- Carries a basket of microscope slides, 0.2 kg, down through a machine. It reaches from a lift behind an upright plate to the basket in front.
- Datum: the plate's front face. The plate is 10 mm thick, with an upright slot 18 mm wide.
- The basket is 32 mm wide, with its middle 42 mm in front. At the bottom a sloping tray catches the basket's rear edge, and the finger sinks on through a slot in it 20 mm wide. There the emptied basket must tip off toward the front.
- The lift's block has a channel 16.4 mm wide and a 3 mm cross pin 28 mm behind the datum. Behind the pin, the block's flat underside lies 3 mm above the pin's axis and reaches to 53 mm.
- If the finger comes down on a hand, it must swing up, and afterwards drop back level by itself.
- If the basket jams on the way up, the lift pushes with 115 N.
- Wet with xylene. Quantity: 150 a year.

A jam is the worst case. With 115 N at the tip, 73 mm from the pin, the finger bends with 8.4 N m. I make it a flat bar 16 × 6 mm. The pin's hole runs across it at mid-thickness, where it costs little strength: about 100 MPa is left at that section, half of what 304 stainless bears before it yields.

The tip ends 45 mm in front of the plate. That is just beyond the basket's middle, so the finger carries it. Once the tray holds the rear edge and the finger sinks on, the emptied basket tips off forward.

Behind the pin a tail of 22 mm lies under the block and keeps the finger level under load. A hand below lifts the tip, and the tail swings down freely. The front part is over three times as long as the tail, so its weight brings the finger back.

The bar is cut by laser with 3 mm corners, and the 3.04 mm hole is drilled in a jig.

CAD program (build123d, mm):

```python
"""Lift finger. Short, so that the emptied basket tips off it toward the front.

z = 0 is the plate's front face, and z points out of it; the code calls this way UP.
In the machine y is up, and y = 0 is the finger's top.
"""

import math
from build123d import *

FINGER_W, FINGER_T, FINGER_OUT, FINGER_TAIL = 16, 6, (45, 56), -50
FINGER_PIVOT = -28
UP = (0, 0, 1)
RIGHT = (1, 0, 0)
CUT = Mode.SUBTRACT
ON_Z = (Align.CENTER, Align.CENTER, Align.MIN)


def toward(way):
    """Turns z to the way given."""
    return Plane((0, 0, 0), z_dir=way).location


def rods(d, length, points, way=UP, mode=Mode.ADD):
    """Cylinders that start at the points and run the way given."""
    with Locations(*[Pos(*p) * toward(way) for p in points]):
        Cylinder(d / 2, length, align=ON_Z, mode=mode)


def holes(d, depth, points, way=UP, blind=False, tip=118):
    """Drilled holes; a blind one ends in the drill's point."""
    rods(d, depth, points, way, CUT)
    if blind:
        with Locations(*[Pos(*p) * toward(way) * Pos(0, 0, depth) for p in points]):
            Cone(d / 2, 0, d / 2 / math.tan(math.radians(tip / 2)), align=ON_Z, mode=CUT)


def outline(points, plane=Plane.XY, radius=0):
    """A polygon; a third number rounds that corner, and radius rounds the others."""
    with BuildSketch(plane) as sketch:
        corners = [p[:2] for p in points]
        turn = sum(a[0] * b[1] - a[1] * b[0] for a, b in zip(corners, corners[1:] + corners[:1]))
        Polygon(*(corners if turn > 0 else corners[::-1]), align=None)
        for x, y, r in ((*p, radius)[:3] for p in points):
            if r:
                fillet(sketch.vertices().sort_by_distance((x, y, 0))[0], r)
    return sketch.sketch


def rounded(x, y, radius, plane=Plane.XY):
    return outline([(x[0], y[0]), (x[1], y[0]), (x[1], y[1]), (x[0], y[1])], plane, radius)


tip = FINGER_OUT[0]

with BuildPart() as part:
    extrude(rounded((-FINGER_W / 2, FINGER_W / 2), (FINGER_TAIL, tip), 3, Plane.XZ), FINGER_T)
    holes(3.04, FINGER_W, [(-FINGER_W / 2, -FINGER_T / 2, FINGER_PIVOT)], RIGHT)

result = part.part
```
